Lower half of a robot's drive gearbox: it also carries the swivelling wheel carrier and the circuit board. From the first gear's axis, at the motor's height, it meets a motor of 20.1 x 15.1 x 25 along -x, its front at x -12.5, y 8.5, with a 6.1 boss and, on its shaft, a 6 mm worm 10 long, centred at x 0; a 13 mm gear on a 2 mm pin at the origin, its foot at -2.6; the carrier's 5.8 neck at (11.25, 0), on a washer whose top is at -12.55, under a 14.5 mm gear with its hub at -0.35; a cover at 0, screwed at (10, 18.5) and (-32, -8.2), with 2.15 mm peg holes at (12, -12.8) and (-17, -7.4); a board at 8.95, screwed at (-1.75, -14) and (30.25, -14.5) and resting at (37.25, 3); and the robot's base at -9.25, screwed at radius 36 round the neck (15°, 135°, 255°), over a well of radius 28.6. The neck brings 2.9 N in running, and 44 N acting 25 off its axis when a hand tips the robot. Hair and dust come from below; 200,000 a year.

Motor, gears, swivel and board must agree to a tenth or two, so one ABS moulding holds them all.

- **Swivel:** the neck turns in a greased journal of 6.0 mm bore, 12 mm long, of which 5.7 mm stand above the floor and 3.3 mm below it. The tipped load of 44 x 25 = 1,100 N mm becomes a pair of 92 N forces. At the floor the 8.8 mm tube then sees about 92 x 5.7 / 52 = 10 MPa. The floor carries the same moment: between the tube and the gear room's wall, at radius 7.8, a floor of 1.5 mm would see about 0.85 x 1,100 / (7.8 x 1.5²) = 53 MPa (0.85 is for a plate held at its edge and tilted at its middle), and ABS yields at about 40. So the round plate, which is also the gears' floor, and the ears are 3 mm thick, which brings the floor to 13 MPa. Only under the motor, where there is no room for more, does the plate stay at 1.5 mm.
- **Well:** the round plate closes it against dust, and a ring 2 mm deep centres the plate in it. Three ears, 3 mm thick, take the screws.
- **Motor:** it lies in a cradle with 0.2 mm of room, and crush ribs take that up.
- **Gear pin:** it is pressed into a post that also holds the gear up.
- **Board:** three posts bring it clear over the gears.

The board's screw posts are cored from below, and everything draws straight up or down.

The model, in FreeCAD:

```python
"""Drive case."""

import FreeCAD as App
import Part
from FreeCAD import Vector
from math import atan2, cos, degrees, radians, sin, tan

CASE_WALL = 1.5  # walls and the motor's floor, and the carrier's roof
DRAFT = 1
CORE_DRAFT = 0.6  # bores, posts and ribs
PLAY = 0.2  # on the diameter of a moulded bearing
PIN_GRIP = 0.03
LEAD_IN = 0.3
PILOT_D, PILOT_DEPTH, CLEAR_D = 2.1, 8.5, 2.9
BOSS_D = 5.5
POST_CORE_D = 3.4
EAR_W = 7.6
PEG_D = 2
BUTTON_Y = -78
FLOOR_Z = 9
MOTOR_D = 20.1
MOTOR_FLATS = 15.1
MOTOR_L = 25
MOTOR_BOSS_D = 6.1
TERMINAL_Y = 6.6
MOTOR_GAP, CRUSH_RIB_D = 0.2, 1.2  # crush ribs take up the gap round a motor
MOTOR_HALF = MOTOR_FLATS / 2 + MOTOR_GAP
MODULE = 0.5
WORM_PITCH_D = 5
WORM_L = 10
WHEEL_TEETH = 24
CLUSTER_TEETH = 18
SHAFT_TEETH = 27
MOTOR_X = -12.5
SWIVEL_Y, DRIVE_WELL_R, DRIVE_SCREW_R, DRIVE_SCREW_ANGLES = -75, 29, 36, (15, 135, 255)
PLATE_Z, DRIVE_EAR_T = 31, 3  # the round plate is as thick as its ears, and holds the journal when the robot is tipped
DRIVE_Z = PLATE_Z + CASE_WALL + MOTOR_HALF
GEAR_SPAN = MODULE * (CLUSTER_TEETH + SHAFT_TEETH) / 2
DRIVE_WORM_Y = (MODULE * WHEEL_TEETH + WORM_PITCH_D) / 2
DRIVE_COVER_SCREWS, DRIVE_PEGS = ((10, 18.5), (-32, -8.2)), ((12, -12.8), (-17, -7.4))
GEAR_FOOT = -2.6
END_PLAY = 0.2
PIN_D = 2
WASHER_T = 0.5
NECK_D, JOURNAL_L, JOURNAL_D = 5.8, 12, 8.8  # the carrier's neck swivels in a greased journal of the case
WHEEL_R = 15
PINION_Z, PINION_H = 6.3, 4.2  # above the axle
CARRIER_ROOF = PINION_Z + PINION_H + END_PLAY
CARRIER_TOP = CARRIER_ROOF + CASE_WALL
JOURNAL_FOOT = WHEEL_R + CARRIER_TOP + WASHER_T - DRIVE_Z  # from the worm's axis
BOARD_Z = 49.2
BOARD_SCREWS, BOARD_REST = ((-13, -11), (19, -11.5)), (26, 6)  # from the board's switch, which stands at (11.25, -3)


def polar(radius, angle, x=0, y=0):
    return x + radius * cos(radians(angle)), y + radius * sin(radians(angle))


def rounded(centres, radius, angle, z):
    """A wire at height z round two or four corner centres; its first arc starts at the angle."""
    turn = 360 / len(centres)
    arcs = [[Vector(*polar(radius, angle + (k + half / 2) * turn, *c), z) for half in range(3)] for k, c in enumerate(centres)]
    edges = []
    for k, arc in enumerate(arcs):
        edges.append(Part.Arc(*arc).toShape())
        edges.append(Part.LineSegment(arc[2], arcs[(k + 1) % len(arcs)][0]).toShape())
    return Part.Wire(edges)


def rectangle(length, width, corner=0, at=(0, 0), z=0):
    x, y = length / 2 - corner, width / 2 - corner
    centres = [(at[0] + i * x, at[1] + j * y) for i, j in ((1, 1), (-1, 1), (-1, -1), (1, -1))]
    if corner:
        return rounded(centres, corner, 0, z)
    points = [Vector(*c, z) for c in centres]
    return Part.makePolygon(points + points[:1])


def drafted(length, width, corner, at, start, end, angle=DRAFT):
    """The rectangle at height start, narrowing by the draft angle toward height end."""
    inset = abs(end - start) * tan(radians(angle))
    wide = rectangle(length, width, corner, at, start)
    narrow = rectangle(length - 2 * inset, width - 2 * inset, corner - inset if corner else 0, at, end)
    return Part.makeLoft([wide, narrow], True, True)


def rod(at, d, start, end, angle=0, seam=0):
    """A round post, pin or bore of diameter d at height start, narrowing toward height end. The seam of a cone lies at the angle seam."""
    high, base = abs(end - start), Vector(*at, min(start, end))
    if not angle:
        return Part.makeCylinder(d / 2, high, base)
    r1, r2 = d / 2, d / 2 - high * tan(radians(angle))
    if end < start:
        r1, r2 = r2, r1
    return Part.makeCone(r1, r2, high, base).rotated(base, Vector(0, 0, 1), seam)


def post(at, d, top, foot):
    """A drafted post of diameter d at its free end."""
    return rod(at, d, top, foot, -CORE_DRAFT)


def pilot(at, start, end):
    """The cored hole that a tapping screw cuts its thread in."""
    return rod(at, PILOT_D + 0.05, start, end, CORE_DRAFT)


def ear(at, toward, width, start, end, angle=0):
    """A flat lug or a rib that reaches from at into the wall at toward."""
    heading = degrees(atan2(toward[1] - at[1], toward[0] - at[0]))
    inset = (end - start) * tan(radians(angle))
    foot = rounded((toward, at), width / 2, heading - 90, start)
    head = rounded((toward, at), width / 2 - inset, heading - 90, end)
    return Part.makeLoft([foot, head], True, True)


def cross_rod(d, x0, x1, y=0, z=0):
    return Part.makeCylinder(d / 2, abs(x1 - x0), Vector(x0, y, z), Vector(x1 - x0, 0, 0))


def tip_d(teeth):
    return MODULE * (teeth + 2)


MOTOR_FRONT = MOTOR_X + MOTOR_GAP / 2
MOTOR_BACK = MOTOR_X - MOTOR_L - 2 * MOTOR_GAP


def gear_rooms(worm_y, wheels, gear_depth, grow):
    """The rooms of motor, worm and wheels (x, teeth), on the side that the sign of gear_depth gives."""
    way, front = 1 if gear_depth > 0 else -1, MOTOR_FRONT + CASE_WALL
    end = WORM_L / 2 + 1.2
    depth = gear_depth + way * grow
    motor = drafted(MOTOR_FRONT - MOTOR_BACK + 2 * grow, MOTOR_D + 2 * MOTOR_GAP + 2 * grow, grow,
                    ((MOTOR_FRONT + MOTOR_BACK) / 2, worm_y), 0, way * (MOTOR_HALF + grow), CORE_DRAFT)
    worm = drafted(end - front + 2 * grow, WORM_PITCH_D + 3 + 2 * grow, grow,
                   ((front + end) / 2, worm_y), 0, depth, CORE_DRAFT)
    # each wheel's seam lies inside its neighbour
    rounds = [rod((x, 0), tip_d(teeth) + 1.2 + 2 * grow, 0, depth, CORE_DRAFT, 180 if x > 0 else 0) for x, teeth in wheels]
    return motor.multiFuse([worm] + rounds).removeSplitter()


def motor_notches(worm_y):
    """For the motor's front boss, and for its rear bearing and terminals."""
    width = 2 * TERMINAL_Y + 2
    return [
        cross_rod(MOTOR_BOSS_D + 0.1, MOTOR_X - 1, MOTOR_FRONT + CASE_WALL + 0.3, worm_y),
        cross_rod(MOTOR_BOSS_D + 0.5, MOTOR_BACK - 2, MOTOR_BACK + 1, worm_y),
        Part.makeBox(3, width, 3, Vector(MOTOR_BACK - 2, worm_y - width / 2, -1.5)),
    ]


def crush_ribs(worm_y, way):
    """Two on the motor's flat and two behind its end cap. They just touch a motor of the usual size, and give under a larger one."""
    r, back = CRUSH_RIB_D / 2, MOTOR_X - MOTOR_L
    flat = [cross_rod(CRUSH_RIB_D, MOTOR_X - 3, back + 7, worm_y + s * 4, way * (MOTOR_FLATS / 2 + r)) for s in (-1, 1)]
    return flat + [rod((back - r, worm_y + s * 5), CRUSH_RIB_D, way * MOTOR_HALF, way * 2.5, DRAFT, 180) for s in (-1, 1)]


DRIVE_WHEELS = ((0, WHEEL_TEETH), (GEAR_SPAN, SHAFT_TEETH))
CASE_FLOOR = -MOTOR_HALF
GEAR_FLOOR = CASE_FLOOR - CASE_WALL + DRIVE_EAR_T  # top of the round plate
GEAR_PIN_Z, PLATE_END = CASE_FLOOR - 0.25, MOTOR_BACK - 2.5
BOARD_POSTS = [(x + GEAR_SPAN, y + BUTTON_Y - SWIVEL_Y) for x, y in (*BOARD_SCREWS, BOARD_REST)]


def drive_case_cores():
    top = BOARD_Z - DRIVE_Z - PILOT_DEPTH - 1.2
    journal = rod((GEAR_SPAN, 0), NECK_D + PLAY, JOURNAL_FOOT, JOURNAL_FOOT + JOURNAL_L, CORE_DRAFT)
    return [journal] + [rod(p, POST_CORE_D, CASE_FLOOR - CASE_WALL - 1, top, CORE_DRAFT) for p in BOARD_POSTS[:2]]


def make_drive_case():
    under, swivel, board = CASE_FLOOR - CASE_WALL, (GEAR_SPAN, 0), BOARD_Z - DRIVE_Z
    ears = [polar(DRIVE_SCREW_R, a, *swivel) for a in DRIVE_SCREW_ANGLES]
    roots = [polar(DRIVE_WELL_R, a, *swivel) for a in DRIVE_SCREW_ANGLES]
    spigot = 2 * (DRIVE_WELL_R - (PLATE_Z - FLOOR_Z) * tan(radians(DRAFT))) - 0.3
    walls = gear_rooms(DRIVE_WORM_Y, DRIVE_WHEELS, -CASE_FLOOR, CASE_WALL + 0.1).translated(Vector(0, 0, CASE_FLOOR))
    walls = walls.cut(Part.makeBox(120, 120, 20, Vector(-60, -60, 0)))

    # plate under the motor
    plate = Part.Face(rectangle(36, 34, 2, (PLATE_END + 18, DRIVE_WORM_Y - 4), under)).extrude(Vector(0, 0, CASE_WALL))
    solids = [plate]
    solids.append(rod(swivel, 2 * (DRIVE_WELL_R + 1.4), under, GEAR_FLOOR, DRAFT, DRIVE_SCREW_ANGLES[0]))  # round plate that closes the well
    solids += [ear(p, root, EAR_W, under, under + DRIVE_EAR_T, DRAFT) for p, root in zip(ears, roots)]
    solids.append(rod(swivel, spigot, under, under - 2, 5).cut(rod(swivel, spigot - 2.8, under, under - 2)))
    solids += [post(p, BOSS_D, 0, CASE_FLOOR) for p in DRIVE_COVER_SCREWS]
    solids += [post(p, 3, 0, CASE_FLOOR).fuse(rod(p, PEG_D, 0, CASE_WALL, 5)) for p in DRIVE_PEGS]
    solids += [post(p, d, board, CASE_FLOOR) for p, d in zip(BOARD_POSTS, (BOSS_D, BOSS_D, 3))]
    case = walls.multiFuse(solids).removeSplitter()

    case = case.cut(gear_rooms(DRIVE_WORM_Y, DRIVE_WHEELS, GEAR_FLOOR, 0))
    case = case.cut(motor_notches(DRIVE_WORM_Y)).removeSplitter()

    solids = crush_ribs(DRIVE_WORM_Y, -1)
    solids += [post(swivel, JOURNAL_D, JOURNAL_FOOT + JOURNAL_L, CASE_FLOOR), post(swivel, JOURNAL_D, JOURNAL_FOOT, under)]
    solids.append(post((0, 0), PIN_D + 3, GEAR_FOOT - END_PLAY, CASE_FLOOR))
    case = case.multiFuse(solids).removeSplitter()

    holes = [rod((0, 0), PIN_D - PIN_GRIP, 0, GEAR_PIN_Z)]
    holes += [rod(p, CLEAR_D, under, under + DRIVE_EAR_T, CORE_DRAFT) for p in ears]
    holes += [pilot(p, 0, CASE_FLOOR) for p in DRIVE_COVER_SCREWS]
    holes += [pilot(p, board, board - PILOT_DEPTH) for p in BOARD_POSTS[:2]]
    holes += drive_case_cores()
    case = case.cut(holes)

    # lead-in at the journal's foot
    r = (NECK_D + PLAY - 0.1) / 2
    case = case.cut(Part.makeCone(r + LEAD_IN, r, LEAD_IN, Vector(*swivel, JOURNAL_FOOT)))
    return case.removeSplitter()


result = make_drive_case()
Part.show(result)
```
